This bracket holds the drive-end bearing of a ball screw and takes up to 1,350 N of thrust toward the motor. Take x from the bearing's open face toward the motor and z from the 40 mm wide base top on which it stands. The screw's axis is at z = 33; the bearing is 24 mm outside and 6 wide, with an inner ring 15.8 mm in outside diameter, and enters from x = 0. A 12 mm shaft continues behind it. The base offers 4 mm dowels at x = 10 and 21 on the centreline, M5 slot nuts at x = 18.5, y = ±10, and an M4 screw from below at x = 4. A coupling begins at x = 37.5 and tooling passes at z = 54. A thousand are made each year.

Thrust at 33 mm height tips the bracket toward the motor, so it is an L whose foot points that way: an upright 10 mm thick and 53 high, with a foot 25 mm long and 9 high. It is milled from 6061-T6 bar. Above the foot the upright sees 1,350 × 24 / (40 × 10² / 6) = 49 MPa.

The foot tips about its far edge. The M5 screws lie 6.5 mm from it and alone would need 1,350 × 33 / 6.5 = 6.9 kN. The M4 from below, at 21 mm, needs only 2.1 kN, so the upright has a thread 11.2 mm deep for it. The dowels take the thrust in shear.

The seat is 6 mm deep and ends in a shoulder with a 20 mm bore, which stops the outer ring and clears the inner one. Seat and underside are cut in one clamping to hold the axis height.

The part in CadQuery (millimetres):

```python
"""Bearing support. Stands on z = 0, with the bearing's face at x = 0."""

from math import radians, tan
import cadquery as cq

AXIS_Z = 53  # screw above the underside of the base
CORNER = 1  # chamfer on the upright's two upper corners
LEAD_IN = 0.5
MOUTH = 0.3  # lead-in of the small bores
DRILL_POINT = 140
CLEAR = {3: 3.4, 4: 4.5, 5: 5.5, 6: 6.4}
PITCH = {2: 0.4, 3: 0.5, 4: 0.7, 5: 0.8, 6: 1}
DOWEL_DEPTH = 4.5
FOOT_DOWEL_D = 4
BASE_W = 40
BASE_H = 20
SLOT_Y = 10
SCREW_BEARING = (12, 24, 6)
SEAT_PLAY = 0.01  # H7: the outer ring slides in its seat
SHOULDER_BORE = 20  # behind the bearing
PLATE_TOP = 73
SUPPORT_T, FOOT_L, FOOT_H = 10, 25, 9
FOOT_HOLE = 18.5
FOOT_CBORE_D = 10
FOOT_CBORE_DEPTH = 4
FOOT_DOWEL_X = (10, 21)  # two dowels locate the support and take its thrust
ANCHOR_HOLE = 4
ANCHOR_TAP = 11.2
ANCHOR_DRILL = 12.5
SEAT_D, SEAT_DEPTH = SCREW_BEARING[1] + SEAT_PLAY, SCREW_BEARING[2]
FOOT_SCREWS = [(FOOT_HOLE, -SLOT_Y), (FOOT_HOLE, SLOT_Y)]


def point_of(d):
    """Height of a drill's point."""
    return d / 2 / tan(radians(DRILL_POINT / 2))


def revolved(outline):
    """The room of a hole in the underside, from its outline of (radius, height)."""
    return cq.Workplane("XZ").polyline(outline).close().revolve(360, (0, 0, 0), (0, 1, 0))


def dowel_hole(d):
    return revolved([
        (0, 0),
        (d / 2 + MOUTH, 0),
        (d / 2, MOUTH),
        (d / 2, DOWEL_DEPTH),
        (0, DOWEL_DEPTH + point_of(d)),
    ])


def anchor_hole(d):
    """A tapped hole, with the core drilled deeper than the thread."""
    core = d - PITCH[d]
    return revolved([
        (0, 0),
        (d / 2, 0),
        (d / 2, ANCHOR_TAP),
        (core / 2, ANCHOR_TAP),
        (core / 2, ANCHOR_DRILL),
        (0, ANCHOR_DRILL + point_of(core)),
    ])


# upright and foot
support = (
    cq.Workplane("XY")
    .box(SUPPORT_T, BASE_W, PLATE_TOP - BASE_H, centered=(False, True, False))
    .edges("|X and >Z")
    .chamfer(CORNER)
    .union(cq.Workplane("XY").box(FOOT_L, BASE_W, FOOT_H, centered=(False, True, False)))
)

# bearing seat, with its lead-in, and the bore behind it
bearing_side = cq.Workplane("YZ", origin=(0, 0, AXIS_Z - BASE_H))
support = (
    support
    .cut(bearing_side.circle(SEAT_D / 2).extrude(SEAT_DEPTH))
    .cut(bearing_side.circle(SHOULDER_BORE / 2).extrude(SUPPORT_T))
    .faces("<X")
    .edges("%CIRCLE")
    .chamfer(LEAD_IN)
)

# foot screws
support = (
    support
    .copyWorkplane(cq.Workplane("XY", origin=(0, 0, FOOT_H)))
    .pushPoints(FOOT_SCREWS)
    .cboreHole(CLEAR[5], FOOT_CBORE_D, FOOT_CBORE_DEPTH, depth=FOOT_H)
)

# anchor and dowels, from below
support = support.cut(anchor_hole(4).translate((ANCHOR_HOLE, 0, 0)))
for x in FOOT_DOWEL_X:
    support = support.cut(dowel_hole(FOOT_DOWEL_D).translate((x, 0, 0)))

result = support
```
